- This strut carries the clamping thrust of locking pliers, 5.0 kN, from the moving handle to an adjusting screw.
- Front end: turns on a 5.9 mm pin, between cheeks 4.4 mm apart.
- Rear end: 55.4 mm from that pin to the centre of its foot, which slides and tilts in a tube of 12 mm bore, against the screw's flat tip.
- The link enters the tube through a slot 5 mm wide. One notch, 3.4 mm long, widens the slot by 1.2 mm on one side. Once assembled, the foot must not drop out; in use the link stays within 55° of the tube's axis.
- Locked, it lies 23° to the tube. A tab in the tube then reaches down to 9.0 mm ahead of the foot's centre and 0.5 mm above the axis.
- A cam stops its lower edge 25.5 mm from the pin and 5.6 mm below the centre line.
- 200,000 a year; oiled now and then.

Thrust in one plane and a 5 mm slot point to a flat plate. I blank it from 4 mm C45 and harden it to 42 HRC, for the foot and the edge that meets the cam. Both ends are rounded to 5.6 mm radius, so the foot rolls on the screw's tip, and the plate's edges there clear the tube's bore by about 0.05 mm. The lower edge is straight, at the height of the cam.

The upper edge tapers by 3 mm toward the foot. Untapered it would strike the tab, whose corner is only 4.0 mm from the centre line. The narrow neck sees about 150 MPa direct, and as much again because the taper sets it off centre.

To hold the foot in, a peg 5 mm across and 1.8 mm high is coined out of one face. Link and peg measure 5.8 mm, too wide for the slot. A flat takes the peg down to 3 mm, so it passes the notch only with the link square to the tube. The eye is drilled to 6.1 mm, with room for movement in the quench.

The model, in FreeCAD:

```python
"""Toggle link."""

import FreeCAD as App
import Part
from FreeCAD import Vector

AXIS = 8  # Y of the screw
P3 = Vector(29, -13.7, 0)  # link on moving handle, 1 mm past the line from the handle's pin in the moving jaw to P4
P4 = Vector(80, AXIS, 0)  # middle of the link's foot
RIVET = (6, 8, 1.6)
HOLE = RIVET[0]
LINK, LINK_LENGTH = 4, (P4 - P3).Length
LINK_HOLE = HOLE + 0.1  # with room for the quench
FOOT = 5.6  # radius of both ends; the foot bears on the screw's tip and on the back of the tube
LINK_TAPER = 3  # of its upper edge, which passes under the stop tab
PEG, PEG_HEIGHT = 5, 1.8  # coined out of the foot to keep it behind the slot
PEG_WIDTH = 3  # over its flat, a bayonet: it passes the gate only with the link square to the screw, and the riveted link stays under 55 degrees


outline = Part.makePolygon([
    Vector(0, FOOT, -LINK / 2),
    Vector(0, -FOOT, -LINK / 2),
    Vector(LINK_LENGTH, -FOOT, -LINK / 2),
    Vector(LINK_LENGTH, FOOT - LINK_TAPER, -LINK / 2),
    Vector(0, FOOT, -LINK / 2),
])
link = Part.Face(outline).extrude(Vector(0, 0, LINK))
link = link.multiFuse([
    Part.makeCylinder(FOOT, LINK, Vector(x, 0, -LINK / 2)) for x in (0, LINK_LENGTH)
]).removeSplitter()

corner = Vector(LINK_LENGTH - FOOT, FOOT - LINK_TAPER, 0)
edge = min(link.Edges, key=lambda e: e.CenterOfMass.distanceToPoint(corner))
link = link.makeFillet(LINK / 2, [edge])
link = link.cut(Part.makeCylinder(LINK_HOLE / 2, LINK + 2, Vector(0, 0, -LINK / 2 - 1)))

peg = Part.makeCylinder(PEG / 2, LINK / 2 + PEG_HEIGHT, Vector(LINK_LENGTH, 0, 0))
flat = Part.makeBox(
    PEG, PEG, PEG, Vector(LINK_LENGTH - PEG / 2, PEG_WIDTH - PEG / 2, LINK / 2)
)
recess = Part.makeCylinder(PEG / 2, PEG_HEIGHT, Vector(LINK_LENGTH, 0, -LINK / 2))

result = link.fuse(peg).cut(recess).cut(flat).removeSplitter()
Part.show(result)
```
